Design the shaft that carries a motor's turning from air into a vacuum chamber. Heights are from the chamber roof's top, up positive.

- A bronze gland with an 8 mm bore runs from -30 to -10. Two O-rings in it, centred at -16.5 and -21, seal on the shaft.
- Above, a coupling hub with a 6 mm bore and 15 mm outside sits from -3.5 to +2. Its M3 set screw needs something better than a round surface.
- From below, a drive rod's round end, 3.96 mm in diameter, enters 9 mm above your lower end and must turn with the shaft.

The well above the gland is 19 mm wide. The gearhead gives up to 0.6 N m. The atmosphere pushes the shaft inward with 5 N, and the gland's top may carry that. Four per stage make 120 a year.

The shaft seals on its own surface, half in air and half in vacuum, so it is stainless 303, turned in one piece.

- **Journal:** 7.96 mm in diameter, which runs 0.04 mm free in the gland and reaches 2 mm below it. A 0.6 mm chamfer leads it through the O-rings.
- **Collar:** 12 mm in diameter, from -9.95 to -3.5. It rests on the gland against the 5 N and carries the coupling hub at its height.
- **Stub:** 5.98 mm in diameter and 5.5 mm long, with a flat 0.5 mm deep for the set screw. Taken as a 5.48 mm round, it sees 16 x 600 / (π x 5.48³) = 19 MPa.
- **Rod seat:** a 3.94 mm bore, 10 mm deep, grips the rod by a press fit. It is blind, so no air passes through the shaft. But a plain round rod would shut air into the last 1 mm of the bore, on the vacuum side, and that air could only seep slowly past the press fit into the chamber. So the rod's designer is asked for a flat 0.2 mm deep along the last 10 mm of its round end, which reaches 1 mm below the shaft and lets the air out. The flat takes a seventh of the gripped surface. At a friction of 0.1 the rest needs 32 MPa to carry 0.6 N m, and 0.02 mm of interference gives over 100 MPa.

The model, in CadQuery:

```python
"""Spindle."""

import cadquery as cq

RUN = 0.04
UNDER = 0.02
FLOAT = 0.05
DOOR_H = 290
CASE_ROOF = 30
GLAND_Z = (-CASE_ROOF, -10)
ROD_END = 4
ROD_SEAT = ROD_END - RUN - UNDER
SPINDLE_D = 8
SPINDLE_L = 32
SPINDLE_COLLAR = 12
COUPLING_HUB = 5.5
COUPLING_GAP = 5
SPIGOT_L = 9
DECK_Z = (305, 309)
GEARED_SHAFT = (6, 12)
SHAFT_FLAT = 0.5
SHAFT_END = DECK_Z[1] - DOOR_H - GEARED_SHAFT[1]
STUB_Z = (SHAFT_END - COUPLING_GAP - COUPLING_HUB, SHAFT_END - COUPLING_GAP)  # where a spindle carries its coupling


def spindle(start, collar_z, collar, lead=0.6):
    """A spindle through its gland, with a collar, and a stub with a flat for its coupling; z = 0 on the chamber roof's top."""
    d = GEARED_SHAFT[0]
    shaft_r = (SPINDLE_D - RUN) / 2
    stub_r = (d - UNDER) / 2
    body = (
        cq.Workplane("XZ")
        .polyline([
            (0, start),
            (shaft_r - lead, start),
            (shaft_r, start + lead),
            (shaft_r, collar_z),
            (collar / 2, collar_z),
            (collar / 2, STUB_Z[0]),
            (stub_r, STUB_Z[0]),
            (stub_r, STUB_Z[1] - lead),
            (stub_r - lead, STUB_Z[1]),
            (0, STUB_Z[1]),
        ])
        .close()
        .revolve(360, (0, 0), (0, 1))
    )
    flat = (
        cq.Workplane("XY", origin=(0, d / 2 - SHAFT_FLAT, STUB_Z[0] + 0.5))
        .box(2 * d, d / 2 + SHAFT_FLAT, STUB_Z[1] - STUB_Z[0] - 0.5, centered=(True, False, False))
    )
    return body.cut(flat)


bore = cq.Workplane("XY", origin=(0, 0, -SPINDLE_L)).circle(ROD_SEAT / 2).extrude(SPIGOT_L + 1)

result = spindle(-SPINDLE_L, GLAND_Z[1] + FLOAT, SPINDLE_COLLAR).cut(bore)
```
